Guard for the front wheel of a driverless forklift, to keep shoes and loose wrap away from the tyre. Measure from the wheel's centre and from the outer face of the chassis side wall.

- The tyre has a radius of 105 mm and spans 4 to 89 mm out from the wall.
- Behind the wheel, a 50 mm thick steel leg stands on the wall. Its edge is cut round the wheel at a radius of 125 mm.
- Cover the tyre from its top, round the rear, to below axle height.
- The wheel must still come off sideways.
- Someone may step on it: 1 kN.
- 300 a year, painted steel surroundings, dry floors.

Between the tyre and the leg there are 20 mm to share. I give half to the guard and half to the gap: a 10 mm S235 strip with an inside radius of 115 mm and an outside radius of 125 mm. The outside lies flush in the leg's round edge, and the strip's inner edge is welded to the wall.

The strip is cut flat and rolled to a plain arc, with no other features. It spans 117°, from 12° ahead of the top to 15° below axle height at the rear.

It is 90 mm wide, so it stands 40 mm proud of the leg and ends 1 mm past the tyre's outer face. A 70 mm strip would leave the tyre's outer 19 mm open, and shoes and wrap could still reach it there. Nothing closes the outer side, so the wheel slides straight off. A 1 kN step at the free edge bends the root to about 54 MPa, if only a shoe's width of 100 mm carries it (90 N m on a 100 x 10 mm section); S235 yields at 235 MPa.

The model, in build123d:

```python
"""Wheel arch.

Z is the wheel's axis, and one edge of the strip lies on the wall.
The arc is drawn from +X; on the truck it starts ARCH_FROM degrees up from straight ahead.
"""

import math
from build123d import *

def sin(degrees):
    return math.sin(math.radians(degrees))


def tan(degrees):
    return math.tan(math.radians(degrees))


ARCH_R, ARCH_T, ARCH_W, ARCH_FROM, ARCH_TO = 115, 10, 90, 78, 195


def path(corners, close=False):
    """Lines and tangent arcs through corners (x, y) or (x, y, radius)."""
    spots, count, stops, edges = [Vector(c[0], c[1]) for c in corners], len(corners), [], []
    for k, corner in enumerate(corners):
        here, radius = spots[k], corner[2] if len(corner) > 2 else 0
        if not radius:
            stops.append((here, None, here))
            continue
        back, ahead = (spots[k - 1] - here).normalized(), (spots[(k + 1) % count] - here).normalized()
        half = back.get_angle(ahead) / 2
        stops.append((here + back * (radius / tan(half)), here + (back + ahead).normalized() * (radius / sin(half) - radius), here + ahead * (radius / tan(half))))
    for k, (start, middle, end) in enumerate(stops):
        if middle is not None:
            edges.append(Edge.make_three_point_arc(start, middle, end))
        if (close or k < count - 1) and (stops[(k + 1) % count][0] - end).length > 1e-4:
            edges.append(Edge.make_line(end, stops[(k + 1) % count][0]))
    return Wire(edges)


def outline(corners, on=Plane.XY):
    """A sketch through the corners, facing along its plane's normal."""
    turning = sum(a[0] * b[1] - a[1] * b[0] for a, b in zip(corners, corners[1:] + corners[:1]))
    return Face(path(corners if turning > 0 else corners[::-1], True)).moved(Location(on))


def turned(corners):
    """A half section (radius, z) for a revolve about Z."""
    return outline(corners, Plane.XZ)


with BuildPart() as arch:
    revolve(turned([(ARCH_R, 0), (ARCH_R + ARCH_T, 0), (ARCH_R + ARCH_T, ARCH_W), (ARCH_R, ARCH_W)]), Axis.Z, ARCH_TO - ARCH_FROM)

result = arch.part
```
